- Keeps rain and spray out under the large hatch of a robot's hull. x runs aft and y sideways from the hull's centre.
- Hatch: a flat 3 mm sheet from x = -95 to 378 mm, y = ±217 mm. Closed, it lies 1 mm above its seats.
- Seats, all in one plane: a beam in front, flat to x = -80.5; the side plates' top edges, y = 207 to 215 on both sides; a folded flange at the rear, flat from x = 356 to 372.
- M4 screws pass through it: at x = 0, 108, 232 and 356 with y = ±211, and at x = -88 and 364 with y = ±55 and ±170.
- The hatch comes off now and then for fuses and chains.
- 60 a year.

Closed-cell foam suits a thin sheet hatch, as it seals under light pressure and takes up the sheet's waviness. A thickness of 1.5 mm in a gap of 1 mm is squeezed by a third. No stop sets this gap, and screws driven home would crush the foam. They are turned in evenly until the gap is 1 mm, and thread locker keeps them there.

Each side of the frame follows its seat. The front is 14 mm wide, with the screws in its middle. The rear is 18 mm, over the flange. The sides are 12 mm, 4 mm more than the plates' edges. That extra lies inward, so 5.75 mm of foam remains between each screw hole and the inside. Only 1.75 mm of this lies on the plate and seals; the other 4 mm hangs free and just strengthens the strip. As the seal is so narrow there, the side screws' heads are bedded in a smear of soft sealant.

The frame is one piece cut from sheet, so no corner has a joint that could leak. The inner corners have a 5 mm radius, where a sharp one would start a tear. All sixteen holes are 4.5 mm, so the screws also hold the frame in place.

CAD program (CadQuery, mm):

```python
"""Hatch gasket, not yet squeezed. z runs up from the ground; the seats lie at z = 259."""

import cadquery as cq

CLEAR = {3: 3.4, 4: 4.5, 5: 5.5, 6: 6.6, 8: 9}

HULL_X = 378
HULL_Y = 215
DECK_Z = 262
PAN_BEND = 4
DECK_T = 3
HATCH_X = -95
GASKET_T = 1.5
GASKET_W = (14, 12, 18)
HATCH_NUTS = ((-88, 364), (-170, -55, 55, 170))
SIDE_T = 8
DECK_LOW = DECK_Z - DECK_T
SEAM_Y = HULL_Y - SIDE_T / 2
DECK_SCREWS = (-356, -232, -108, 0, 108, 232, 356)


def slab(x, y, z, radius):
    """A box between the limits on each axis, with round upright corners."""
    return (
        cq.Workplane("XY", origin=(sum(x) / 2, sum(y) / 2, z[0]))
        .box(x[1] - x[0], y[1] - y[0], z[1] - z[0], centered=(True, True, False))
        .edges("|Z")
        .fillet(radius)
    )


def span(width):
    return -width / 2, width / 2


BEAM_NUTS, FLANGE_NUTS = ([(x, y) for y in HATCH_NUTS[1]] for x in HATCH_NUTS[0])
HATCH_SEAMS = [(x, side * SEAM_Y) for x in DECK_SCREWS if x > HATCH_X for side in (1, -1)]
HATCH_HOLES = HATCH_SEAMS + BEAM_NUTS + FLANGE_NUTS


def make_hatch_gasket():
    (front, sides, rear), z, end = GASKET_W, (DECK_LOW, DECK_LOW + GASKET_T), HULL_X - PAN_BEND
    opening = slab((HATCH_X + front, end - rear), span(2 * (HULL_Y - sides)), z, 5)
    return (
        slab((HATCH_X, end), span(2 * HULL_Y), z, 1)
        .cut(opening)
        .faces(">Z")
        .workplane(origin=(0, 0, z[1]))
        .pushPoints(HATCH_HOLES)
        .hole(CLEAR[4])
    )


result = make_hatch_gasket()
```
